Each leg of a walking robot ends in a sprung foot: a rod slides in a plastic cylinder, which sits in a slot in the lower end of the leg's tube. One piece must fix the cylinder to the tube, back up the spring and end the rod's travel. Six a year.

Datum: the cylinder's top end, heights along the leg.
- Tube above it: bore 13 × 28 mm, with 3.4 mm holes in both broad walls at +8 and +26.
- Cylinder: 14.9 mm outside, bore 9.6 mm, 74 mm deep from the top. A 3 mm hole crosses it at −14, along the tube's long side.
- Spring: 9 mm outside, 6.8 inside. It stands at −73.3 and must be 33 mm long when fitted.
- Rod: 6 mm thick, its top at −59 with the foot out. It must stop after 12 mm.
- Thrust: up to 145 N upward when the leg's drive stalls against the floor.

All three jobs lie on one axis, so this is one turned part in 6061-T6 with three diameters.

The upper 33 mm is 12.9 mm thick and fits the tube's 13 mm bore. Two M3 cross threads go right through at +8 and +26, so each takes a screw from both walls. Four screws share the 145 N, about 36 N each.

Below the shoulder a 9.5 mm spigot goes 40.3 mm into the cylinder. Its end backs the spring at its 33 mm fitted length, and a 3 mm cross hole at −14 takes a spring pin on which the cylinder hangs. The plastic therefore needs no thread.

A 6 mm nose goes on for 6.7 mm inside the spring, down to −47. The rod's top meets it after exactly 12 mm, so a hard landing goes metal to metal into the plug and not through a crushed spring.

The model, in CadQuery:

```python
"""Foot plug. Shoulder on z = 0; the spigot seats the spring, and the bumper below it ends the foot's travel."""

import cadquery as cq

PIN_D = 3
EDGE = 0.3  # lead-in on the plug's two ends and the spigot's end
SHANK = 265
TUBE_W = 15
TUBE_T = 1
TUBE_PLAY = 0.1
BORE_W = TUBE_W - 2 * TUBE_T
SHANK_SLOT_Z = -73
COLLAR_Z = (-87, -153)
CYLINDER_L = 104
GUIDE_L = 30
CYLINDER_Z = SHANK_SLOT_Z - CYLINDER_L
ROD_D = 6
ROD_IN_TIP = 20
ROD_STUB = 15
FOOT_TRAVEL = 12
CLIP_T = 0.7
SPRING_FITTED = 33
PLUG_SCREW_Z = (-65, -47)
FOOT_PLUG_D, FOOT_PLUG_L, SPIGOT_D = BORE_W - TUBE_PLAY, 33, 9.5
TIP_H = 30
CLIP_Z = CYLINDER_Z + GUIDE_L
ROD_Z = TIP_H - ROD_IN_TIP - SHANK
ROD_L = CLIP_Z + ROD_STUB - ROD_Z
SPIGOT_L = SHANK_SLOT_Z - (CLIP_Z + CLIP_T + SPRING_FITTED)
BUMPER_L = SHANK_SLOT_Z - SPIGOT_L - (ROD_Z + ROD_L) - FOOT_TRAVEL

plug = cq.Workplane("XY").circle(FOOT_PLUG_D / 2).extrude(FOOT_PLUG_L).faces(">Z").chamfer(EDGE)
spigot = cq.Workplane("XY").circle(SPIGOT_D / 2).extrude(-SPIGOT_L).faces("<Z").chamfer(EDGE)
bumper = cq.Workplane("XY").circle(ROD_D / 2).extrude(-(SPIGOT_L + BUMPER_L)).faces("<Z").chamfer(EDGE)

screw_holes = (
    cq.Workplane("XZ")
    .pushPoints([(0, z - SHANK_SLOT_Z) for z in PLUG_SCREW_Z])
    .circle(3 / 2)
    .extrude(FOOT_PLUG_D, both=True)
)
pin_hole = (
    cq.Workplane("YZ")
    .center(0, COLLAR_Z[0] - SHANK_SLOT_Z)
    .circle(PIN_D / 2)
    .extrude(FOOT_PLUG_D, both=True)
)

result = plug.union(spigot).union(bumper).cut(screw_holes).cut(pin_hole)
```
